This block holds the glass syringe of a printing head. The ink in it is live, at up to 5 kV; the metal behind it is earthed. Origin: syringe axis, at the lowest point of the pusher's underside, where the block stops it.
- Syringe: barrel 13.5 mm, flange 22 x 3 mm with its underside at z = -7. Changed from the front without tools.
- An upright plate stands at y = +41 mm; its M3 screws come through at x = ±26, z = -6 and -26.
- Two 6 mm guide rods stand at (±22, -7).
- An electrical contact arm screws on below, at z = -32, with M3 screws at x = 26, y = ±6.
- The plunger pushes down with 100 N, and pulls up with as much as 200 N to free a dried piston.
- Solvent inks. Width at most 76 mm. 40 a year.

Live ink rules out metal, and solvents rule out many plastics. Acetal insulates, resists most inks and mills cleanly. At 40 a year I cut it from plate; a mould would not pay.

The block is 68 x 58 x 32 mm. A 13.7 mm slot, open to the front, takes the barrel. An undercut 22.5 mm wide, from z = -7 to -3.8 and also open to the front, takes the flange; a T-slot cutter mills it. The syringe slides straight in, and the roof over the undercut holds its flange down. A thumb screw from the left, in 12 mm of M4 thread, clamps it and keeps it from coming forward. It must be nylon: if the glass cracked, a steel one would bring the 5 kV out of the block.

The roof is there for a dried piston that sticks. Finger-tight, the screw presses with some 200 N, which at a friction of 0.2 on both sides of the barrel holds only 80 N of the 200 N pull; from an open recess the syringe would lift out. The roof is 3.8 mm thick. If its two sides alone took the 200 N, each over 17 mm of length and at its inner edge, 4.4 mm out, they would bend with some 11 MPa; acetal yields at about 60 MPa. The flange has 0.2 mm of play under the roof, so after a hard pull the screw is loosened and the syringe pressed down again.

The plunger's 100 N acts 41 mm from the rear plate. The block's height spreads its four screws, so each upper one carries only about 75 N, in 13 mm of thread. The 200 N pull tips the block the other way, and each lower one then carries about 150 N, in the same depth of thread.

The rods stand in reamed seats 5 mm deep. The contact arm's threads are in the underside, 12 mm deep.

The model, in OpenSCAD:

```openscad
// Pump base.
// Of plastic, since the ink is live. The syringe slides in from the front, its flange under a roof that holds it down, and is clamped by a thumb screw.
// The brief's origin is at (0, -135, -85) here.

$fn = 96;
eps = 0.01;

UP = [0, 0, 0];
DOWN = [180, 0, 0];
RIGHT = [0, 90, 0];
FRONT = [90, 0, 0];

// Two places, size to each side of the middle.
function pm(size, middle = 0) = [middle - size, middle + size];

M3 = 3;
M3_PITCH = 0.5;
M3_CORE = 2.5;
M4_CORE = 4;
M4_CLEAR = 4.5;
DRILL_POINT = 140;
LEAD_IN = 0.5;
SLIDER_TOP = -36;
HEAD_BOX_DEPTH = 42;
TOOL_PLATE = 8;
TOOL_FACE = SLIDER_TOP - HEAD_BOX_DEPTH - TOOL_PLATE;
NEEDLE_Y = -135;
PUMP_WIDTH = 68;
PUMP_BACK = 8;
PUMP_BASE = [-117, -85];
PUMP_FRONT = -152;
PUMP_RODS = [pm(22), -142];
PUMP_ROD = 6;
PUMP_ROD_SEAT = 5;
PUMP_MIDDLE = (PUMP_BASE[0] + PUMP_BASE[1]) / 2;
PUMP_FRAME_SCREWS = [pm(26), pm(10, PUMP_MIDDLE)];
SYRINGE = 13.5;
SYRINGE_TOP = -89;
SYRINGE_FLANGE = [22, 3];
SEAT_SCREWS = [26, pm(6, NEEDLE_Y)];
PUMP_FACE = TOOL_FACE - PUMP_BACK;

// A prism between the limits x, y and z; its upright edges are rounded by r.
module block(x, y, z, r) {
    translate([x[0], y[0], z[0]])
        linear_extrude(z[1] - z[0])
            translate([r, r])
                offset(r = r)
                    square([x[1] - x[0] - 2 * r, y[1] - y[0] - 2 * r]);
}

module drill(d, depth) {
    translate([0, 0, -eps])
        cylinder(d = d, h = depth + eps);
}

// Blind M3 tapped holes; the core hole goes three pitches further.
module tap(depth) {
    floor_z = depth + 3 * M3_PITCH;
    tip = floor_z + M3_CORE / 2 / tan(DRILL_POINT / 2);
    rotate_extrude()
        polygon([
            [0, -eps], [M3 / 2, -eps], [M3 / 2, depth],
            [M3_CORE / 2, depth], [M3_CORE / 2, floor_z], [0, tip]
        ]);
}

// Bores with a lead-in chamfer.
module seat(d, depth) {
    rotate_extrude()
        polygon([
            [0, -eps], [d / 2 + LEAD_IN, -eps], [d / 2 + LEAD_IN, 0],
            [d / 2, LEAD_IN], [d / 2, depth], [0, depth]
        ]);
}

// Blind seats whose pilot hole goes past the reamer.
module reamed(d, depth) {
    seat(d, depth);
    drill(d - 0.25, depth + 0.7);
}

module pump_ledge(limits) {
    difference() {
        block(pm(PUMP_WIDTH / 2), [PUMP_FRONT, PUMP_FACE], limits, 1.5);
        for (x = PUMP_FRAME_SCREWS[0], z = PUMP_FRAME_SCREWS[1])
            translate([x, PUMP_FACE, z]) rotate(FRONT) tap(13);
    }
}

module syringe_slot() {
    block(pm(SYRINGE / 2 + 0.1),
          [PUMP_FRONT - SYRINGE, NEEDLE_Y + SYRINGE / 2 + 0.1],
          [PUMP_BASE[0] - eps, PUMP_BASE[1] + eps],
          SYRINGE / 2);
}

// an undercut; the flange has 0.2 of play in height
module flange_slot() {
    block(pm(SYRINGE_FLANGE[0] / 2 + 0.25),
          [PUMP_FRONT - SYRINGE_FLANGE[0], NEEDLE_Y + SYRINGE_FLANGE[0] / 2 + 0.25],
          [SYRINGE_TOP - SYRINGE_FLANGE[1], SYRINGE_TOP + 0.2],
          SYRINGE_FLANGE[0] / 2);
}

module pump_base() {
    low = PUMP_BASE[0];
    high = PUMP_BASE[1];
    difference() {
        pump_ledge(PUMP_BASE);
        flange_slot();
        syringe_slot();
        translate([-PUMP_WIDTH / 2, NEEDLE_Y, PUMP_MIDDLE]) rotate(RIGHT) {
            drill(M4_CORE, PUMP_WIDTH / 2);
            drill(M4_CLEAR, 15);
        }
        for (y = SEAT_SCREWS[1])
            translate([SEAT_SCREWS[0], y, low]) rotate(UP) tap(12);
        for (x = PUMP_RODS[0])
            translate([x, PUMP_RODS[1], high]) rotate(DOWN)
                reamed(PUMP_ROD + 0.05, PUMP_ROD_SEAT);
    }
}

pump_base();
```
